Two of these hold a window handle to its lock, each taking an M5 screw and about 230 N sideways when the handle is forced with 10 N m over 43 mm centres. Each sits in a 6.8 mm hole through two zinc housing halves, 3.5 mm thick apiece, and must also clamp the halves together; both outer faces have 45 degree seats, 7.8 mm wide and 0.5 mm deep, nothing may stand proud of them, and 600,000 bushes are needed a year.

Steel gives the handle screw a stronger thread than zinc would, and a soft grade lets the same piece act as a rivet. The bush is cold-headed from C10C, pierced, knurled, tapped and zinc plated.

It is 7 mm long, flush with both faces. A conical head fills one seat. A 6.85 mm knurl bites the first half, so the bush cannot turn with the screw. Past the joint the shank drops to 6.7 mm and enters the second half freely.

The last 1.2 mm is a lip bored to 5.6 mm, without thread, and is flared into the other seat at assembly. The M5 thread ends below it, so flaring leaves all 5.5 mm of thread whole.

The part in CadQuery (millimetres):

```python
"""Screw bush. Tapped for a handle screw. Its knurl bites the case, and its lip is flared over the cover."""

import cadquery as cq

SCREW_D = 5
EAR_H = 3.5
FLARE = 0.5
BUSH_HOLE, BUSH_D, KNURL_D, LIP_D, LIP_L = 6.8, 6.7, 6.85, 5.6, 1.2  # the lip that is flared has no thread
LEAD = 0.4  # chamfers that lead the pieces together
staked = True

rim, knurl, shank, lip, bore = BUSH_HOLE / 2 + FLARE, KNURL_D / 2, BUSH_D / 2, LIP_D / 2, SCREW_D / 2
spread = rim - shank if staked else 0
bush = (
    cq.Workplane("XZ")
    .polyline([
        (bore, -EAR_H), (rim, -EAR_H), (knurl, rim - knurl - EAR_H), (knurl, -LEAD), (shank, 0),
        (shank, EAR_H + shank - rim), (shank + spread, EAR_H), (lip + spread, EAR_H), (lip, EAR_H + shank - rim),
        (lip, EAR_H - LIP_L), (bore, EAR_H - LIP_L - lip + bore),
    ])
    .close()
    .revolve(360, (0, 0), (0, 1))
)

result = bush
```
